- Operator-side wall of an 11 kV cable compartment; arc gas is led out at the rear.
- Datum: lower outer corner; u along, v up. Other sheets join it at u 0 and 547, a divider behind at u 537; the lid lies at v 1,850.
- Floor bolt M8 at u 100; lid screws M6 at u 107 and 407; all 25 mm inside.
- Side cover, lapping to u 45: M6 at u 28, v 450, 965, 1,480.
- Its lock: M5 at u 80, v 1,117 and 1,183; screw tips pass at u 17, v 1,141 and 1,159.
- Voltage indicator: cut-out 92 square at (387, 1,340).
- M10 earth bolts: (437, 1,175), (254, 350), (254, 1,175).
- Heater cable: runs down u 477, enters at v 300 by a grommet for a 12 mm hole.
- Earth leads, 17 mm thick: one down u 437, one level at (174, 80).
- Cross beams end on the back, from u 309. Indoors, some condensation.
- 150 a year.

Everything the crew reads or unlocks on this compartment sits on one sheet, and an arc must not come out through it. So it has no relief opening, and its larger holes are filled by an indicator, a grommet or bolts.

It is 3 mm DC01, laser-cut with all its openings and folded to a C. The 45 mm flanges at top and bottom point inward and take the lid's screws and the floor bolt. The side cover, the lock and the lid screw into threads in the sheet, because nuts inside would be out of reach once the compartment is shut. The earth bolts pass through 11 mm holes; one of them also holds a lead outside.

Cables are tied to eight steel saddles welded to the sheet's outer face, five of them along the heater cable. Each is a 2 mm strip whose bridge, 8 mm wide, stands 4 mm clear of the sheet to let a tie through. Slots in the sheet itself would be simpler, but they stay open: eight ties take sixteen of 10 × 4 mm, 640 mm² in all, through which an arc would blow hot gas at the operator. On the saddles the cables lie 6 mm off the sheet, and the wiring's designer is asked to lead them that much further out. What dust or arc gas still passes the sheet has to be tested.

CAD program (CadQuery, mm):

```python
"""Cable bay front. x points out to the operator from the sheet's inner face; y = u - 273.5 and z = v."""

import cadquery as cq

CLEAR = {3: 3.4, 4: 4.5, 5: 5.5, 6: 6.6, 8: 9, 10: 11, 12: 13.5, 16: 17.5}
SKID_H = 250
PANEL_T, MV_H_PANEL, PANEL_FLANGE, PANEL_ANCHOR = 3, 1850, 45, (25, 100)
CABLE_BAY = (-1417, -870)
DIVIDER_Y = CABLE_BAY[1] - 10
CABLE_COVER_RETURN = 45
CABLE_COVER_SCREWS = [(CABLE_BAY[0] + 28, z) for z in (700, 1215, 1730)]
CONTACT_T = 6
RISER_Y = -1130
ARRESTER_Z = 1425
ARRESTER_L = 200
ARRESTER_Y = RISER_Y + ARRESTER_L
ARRESTER_EARTH = (ARRESTER_Y - 50, ARRESTER_Z)
CLEAT = (90, 70, 60)
CLEAT_Z = 600
CLEAT_Y = RISER_Y - CONTACT_T - 12 + CLEAT[1] / 2
SCREEN_LINK = [(CLEAT_Y - 50, z) for z in (CLEAT_Z, ARRESTER_Z)]
ACCESS_GAP = 10
ACCESS_SCREWS = [(-33, -25), (33, -25)]
TONGUE_SCREWS = [(-9, 38), (9, 38)]
LID_ROWS = range(-1310, 200, 300)
CABLE_LOCK = (CABLE_BAY[0] + CABLE_COVER_RETURN + ACCESS_GAP, 1400)
INDICATOR_AT = (RISER_Y + 100, 1590)
HEATER_Z = 300
BRIDGE = 8
TIE_ROOM = (10, 4)  # under a saddle's bridge: wide, high
SADDLE_T = 2
HEATER_GROMMET = (8, 12, PANEL_T)  # bore, hole, sheet
LINK_ENTRY_Z = 330
HEATER_ENTRY_Y = DIVIDER_Y - 60
BAY_TIES = (1750, 1430, 1110, 790, 470)
ARRESTER_TIES = (900, 450)
LINK_FRONT_TIE = (-100, LINK_ENTRY_Z - SKID_H)
ANCHOR_HOLE = 10


def span(limits):
    return limits[1] - limits[0]


def middle(limits):
    return (limits[0] + limits[1]) / 2


def on_panel(points):
    """Points given in the substation's y and z (y = u - 1417, z = v + 250), in the frame of the panel."""
    return [(y - middle(CABLE_BAY), z - SKID_H) for y, z in points]


def holes(d, points):
    """Round cutters through the upright sheet."""
    return cq.Workplane("YZ").pushPoints(points).circle(d / 2).extrude(PANEL_T)


def tie_saddle(place, upright=True):
    """Bent strip, welded to the outer face by its toes; a cable tie passes under it, and the sheet stays shut to arc gas."""
    foot, under = TIE_ROOM[0] / 2, PANEL_T + TIE_ROOM[1]
    saddle = (
        cq.Workplane("XZ")
        .polyline([
            (PANEL_T, -foot - SADDLE_T),
            (under + SADDLE_T, -foot - SADDLE_T),
            (under + SADDLE_T, foot + SADDLE_T),
            (PANEL_T, foot + SADDLE_T),
            (PANEL_T, foot),
            (under, foot),
            (under, -foot),
            (PANEL_T, -foot),
        ])
        .close()
        .extrude(BRIDGE / 2, both=True)
    )
    # bends: the inside radius is one thickness here too
    saddle = saddle.edges("|Y").edges(">>X[-2]").fillet(SADDLE_T)
    saddle = saddle.edges("|Y").edges(">X").fillet(2 * SADDLE_T)
    if not upright:
        saddle = saddle.rotate((0, 0, 0), (1, 0, 0), 90)
    return saddle.translate((0, *place))


def panel_sheet():
    """Upright sheet with its inner face on x = 0 and flanges at floor and lid."""
    sheet = (
        cq.Workplane("XZ")
        .polyline([
            (-PANEL_FLANGE, 0),
            (PANEL_T, 0),
            (PANEL_T, MV_H_PANEL),
            (-PANEL_FLANGE, MV_H_PANEL),
            (-PANEL_FLANGE, MV_H_PANEL - PANEL_T),
            (0, MV_H_PANEL - PANEL_T),
            (0, PANEL_T),
            (-PANEL_FLANGE, PANEL_T),
        ])
        .close()
        .extrude(span(CABLE_BAY) / 2, both=True)
    )
    # bends: the inside radius is one thickness
    sheet = sheet.edges("|Y").edges(">>X[-2]").fillet(PANEL_T)
    sheet = sheet.edges("|Y").edges(">X").fillet(2 * PANEL_T)

    anchor = (-PANEL_ANCHOR[0], CABLE_BAY[0] + PANEL_ANCHOR[1] - middle(CABLE_BAY))
    lid_screws = [(-PANEL_ANCHOR[0], y - middle(CABLE_BAY)) for y in LID_ROWS if CABLE_BAY[0] < y < CABLE_BAY[1]]
    return (
        sheet
        .cut(cq.Workplane("XY").pushPoints([anchor]).circle(ANCHOR_HOLE / 2).extrude(PANEL_T))
        .cut(cq.Workplane("XY", origin=(0, 0, MV_H_PANEL - PANEL_T)).pushPoints(lid_screws).circle(6 / 2).extrude(PANEL_T))
    )


def make_cable_bay_front():
    part = panel_sheet()
    part = part.cut(holes(6, on_panel(CABLE_COVER_SCREWS)))
    part = part.cut(holes(CLEAR[10], on_panel([ARRESTER_EARTH, *SCREEN_LINK])))
    for d, screws in ((5, ACCESS_SCREWS), (8, TONGUE_SCREWS)):
        part = part.cut(holes(d, on_panel([(CABLE_LOCK[0] - y, CABLE_LOCK[1] + z) for z, y in screws])))
    part = part.cut(cq.Workplane("YZ").pushPoints(on_panel([INDICATOR_AT])).rect(92, 92).extrude(PANEL_T))  # cutout 92

    y = HEATER_ENTRY_Y - middle(CABLE_BAY)
    part = part.cut(holes(HEATER_GROMMET[1], [(y, HEATER_Z)]))
    for place in [(y, z) for z in BAY_TIES] + [(ARRESTER_EARTH[0] - middle(CABLE_BAY), z) for z in ARRESTER_TIES]:
        part = part.union(tie_saddle(place))
    return part.union(tie_saddle(LINK_FRONT_TIE, upright=False))


result = make_cable_bay_front()
```
